Between a NEMA 17 stepper and a flat strain wave reducer, 80 sets a year, a piece must centre one on the other and keep the reducer's grease out of the motor. From the motor's flange (pilot 22 x 2 mm, four M3 threads on a 31 square, 5 mm shaft), the reducer's 73 mm flange with eight through holes on a 65 circle lies at 8 mm, and its gear ring, 52 mm in diameter, projects back to 3 mm. The turning wave generator has a 16 mm hollow round the shaft that is free up to 5.8 mm, the motor gives 0.4 N m, and the unit works in any position.

Both centring seats must run true to each other, so the ring is turned from 6061-T6, 73 mm in diameter and 8 thick, and then drilled. A 52 mm bore takes the gear ring, and a 22 mm recess takes the motor's pilot.

Only 3 mm lies between the gear ring and the motor. The floor is 2.9 mm thick, and countersunk M3 screws hold the motor, since any other head would foul the gear. Threadlocker seals them.

A 3 mm wide shaft seal does not fit in that floor beside the pilot. I place it in a 15 mm boss that rises to 5.4 mm, inside the wave generator's hollow. An O-ring in a 0.8 mm deep step seals the reducer's flange. Eight M3 threads on the 65 circle let the reducer's own screws pull the whole stack together.

The part in CadQuery (millimetres):

```python
"""Motor adapter."""

import cadquery as cq

LEAD_IN = 0.5  # chamfer of seats and spigots
CLEARANCE = {3: 3.4, 4: 4.5, 5: 5.5, 8: 9}
COUNTERSINK = {3: 6.72}  # ISO 10642

NEMA17_PITCH = 31
NEMA17_PILOT = 22
CASE_D, CASE_Z = 73, (-17, -12)
GEAR_D, GEAR_Z = 52, -22
MOTOR_Z = -25
SEAL_D = 12
O_RING_SEAT = 55
O_RING_SEAT_DEPTH = 0.8
SEAL_BOSS_D, SEAL_BOSS_H = 15, 5.4  # it reaches into the wave generator
ADAPTER_H, ADAPTER_FLOOR, ADAPTER_PILOT_DEPTH = CASE_Z[0] - MOTOR_Z, GEAR_Z - MOTOR_Z - 0.1, 2.1


def turned(*outline):
    """A body of revolution about z through (diameter, z) points."""
    return (
        cq.Workplane("XZ")
        .polyline([(d / 2, z) for d, z in outline])
        .close()
        .revolve(360, (0, 0, 0), (0, 1, 0))
    )


ADAPTER_BORE = [(NEMA17_PILOT + 2 * LEAD_IN, 0), (NEMA17_PILOT, LEAD_IN), (NEMA17_PILOT, ADAPTER_PILOT_DEPTH), (SEAL_D, ADAPTER_PILOT_DEPTH),
                (SEAL_D, SEAL_BOSS_H - LEAD_IN), (SEAL_D + 2 * LEAD_IN, SEAL_BOSS_H), (SEAL_BOSS_D, SEAL_BOSS_H), (SEAL_BOSS_D, ADAPTER_FLOOR), (GEAR_D, ADAPTER_FLOOR),
                (GEAR_D, ADAPTER_H - O_RING_SEAT_DEPTH), (O_RING_SEAT, ADAPTER_H - O_RING_SEAT_DEPTH), (O_RING_SEAT, ADAPTER_H)]

adapter = turned((CASE_D, 0), (CASE_D, ADAPTER_H), *ADAPTER_BORE[::-1])

# M3 case taps
adapter = (
    adapter.copyWorkplane(cq.Workplane("XY", origin=(0, 0, ADAPTER_H)))
    .polarArray(65 / 2, 22.5, 360, 8)
    .hole(3)
)

# M3 motor screws; the threadlocker seals them
adapter = (
    adapter.copyWorkplane(cq.Workplane("XY", origin=(0, 0, ADAPTER_FLOOR)))
    .rarray(NEMA17_PITCH, NEMA17_PITCH, 2, 2)
    .cskHole(CLEARANCE[3], COUNTERSINK[3], 90)
)

result = adapter
```
